- A sweeping roller is changed from the side of its deck. This part closes that side and carries the roller's outer bearing; cleaners take it off by hand.
- Datum: the roller's axis, seen from the side.
- It lies on a 4 mm steel cheek with a 72 mm round opening on the axis, cut level 31 mm below it. The cheek has M4 threads 43 mm above the axis, 34 mm to each side.
- The bearing housing has a 34 mm spigot, a 56 mm flange and two M4 screws, 46 mm apart on a level line through the axis.
- Two shoe brackets stand 3 mm proud of the cheek. They reach 47 mm out to each side and up to 23.5 mm below the axis; their inner edges slope from 38 mm out at the top to 28 mm out, 15 mm lower.
- A tray slides out past it, 48 mm behind the axis. The deck ends 52 mm ahead and 55 mm above.
- Load: a stalled roller, 3 N m at 45 mm radius, puts about 35 N on this bearing.
- Dust and grit; 2,000 a year.

The plate has to cover the opening, hold a bearing and miss everything around it. A flat 4 mm S235 blank, laser-cut and powder coated, does all three, and 4 mm gives the housing's M4 screws a thread in the plate itself.

It measures 92 × 86 mm. The rear edge stops 2 mm short of the tray, and the sides overlap the opening by 10 mm. Both lower corners are cut off at 45° over 20 mm, which clears the shoe brackets and still laps the round opening by more than 5 mm.

A 34.2 mm hole centres the housing's spigot. That leaves 0.2 mm of play, and 0.1 mm of powder on the hole's wall would use it all up, so the hole is masked for coating, and so are the two M4 threads, which powder would clog. The housing and its screws cover the steel that this leaves bare. The two 4.5 mm holes near the top take thumb screws, so no tool is needed. The laser leaves sharp edges, which can cut a cleaner's hand, so the blank is tumbled until they are broken by about 0.3 mm, and only then tapped and coated. The model's notes call for the tumbling and the masking. With 35 N on the bearing, strength is no issue; the thickness is there for the threads and for flatness.

The model, in build123d:

```python
"""Roller door. Carries the idler bearing; it comes off by hand, and the roller follows it.

The roller's axis runs along x at y = 110, z = 45; +y is ahead and +z up. The plate lies on the cheek at x = 228.
Tumble the blank until all its edges, drawn sharp here, are broken by about 0.3; then tap it.
Mask the housing's hole and both M4 threads for powder coating.
"""

from build123d import *

FAR = 1000
ROLLER_Y = 110
ROLLER_D = 90
DECK_HALF, DECK_Y, DECK_Z, CHEEK_T = 224, (-20, 162), (12, 100), 4
HOUSING_SCREWS = 46
HOUSING_PILOT = 34
DOOR_SCREWS = [(ROLLER_Y + a, 88) for a in (-34, 34)]
TRAY_Y = (-16, 62)
CLEAR = {3: 3.4, 4: 4.5, 5: 5.5, 6: 6.6, 8: 9}  # ISO 273, medium


def outline(points):
    """A face through the corners (u, v), or (u, v, radius)."""
    turn = sum(a[0] * b[1] - b[0] * a[1] for a, b in zip(points, [*points[1:], points[0]]))
    with BuildSketch() as sketch:
        Polygon(*[p[:2] for p in (points if turn > 0 else points[::-1])], align=None)
        for u, v, radius in (p for p in points if len(p) > 2 and p[2] > 0):
            fillet(sketch.vertices().sort_by_distance((u, v, 0))[0], radius)
    return sketch.face()


def prism(plane, points, start=-FAR, end=FAR):
    return Solid.extrude(plane.offset(start) * outline(points), plane.z_dir * (end - start))


def rod(at, way, d, length, d_end=None):
    plane = Plane(at, z_dir=way)
    return Solid.make_cone(d / 2, d_end / 2, length, plane) if d_end else Solid.make_cylinder(d / 2, length, plane)


def holes(plane, *groups, start=-FAR, end=FAR):
    """Cutters for groups of round holes (diameter, places) square to a plane."""
    return [rod(plane.from_local_coords((*p[:2], start)), plane.z_dir, d, end - start) for d, places in groups for p in places]


def around(at, du, dv):
    return [(at[0] + a * du, at[1] + b * dv) for a in (1, -1) for b in ((1, -1) if dv else (0,))]


def housing_holes():
    return (HOUSING_PILOT + 0.2, [(ROLLER_Y, ROLLER_D / 2)]), (4, around((ROLLER_Y, ROLLER_D / 2), HOUSING_SCREWS / 2, 0))


(y0, y1), (z0, z1), corner = (TRAY_Y[1] + 2, DECK_Y[1] - 6), DECK_Z, 20
with BuildPart() as door:
    add(prism(Plane.YZ, [(y0, z0 + corner, 6), (y0 + corner, z0, 6), (y1 - corner, z0, 6), (y1, z0 + corner, 6), (y1, z1 - 2, 8), (y0, z1 - 2, 8)], DECK_HALF + CHEEK_T, DECK_HALF + 2 * CHEEK_T))
    add(holes(Plane.YZ, *housing_holes(), (CLEAR[4], DOOR_SCREWS)), mode=Mode.SUBTRACT)

result = door.part
```
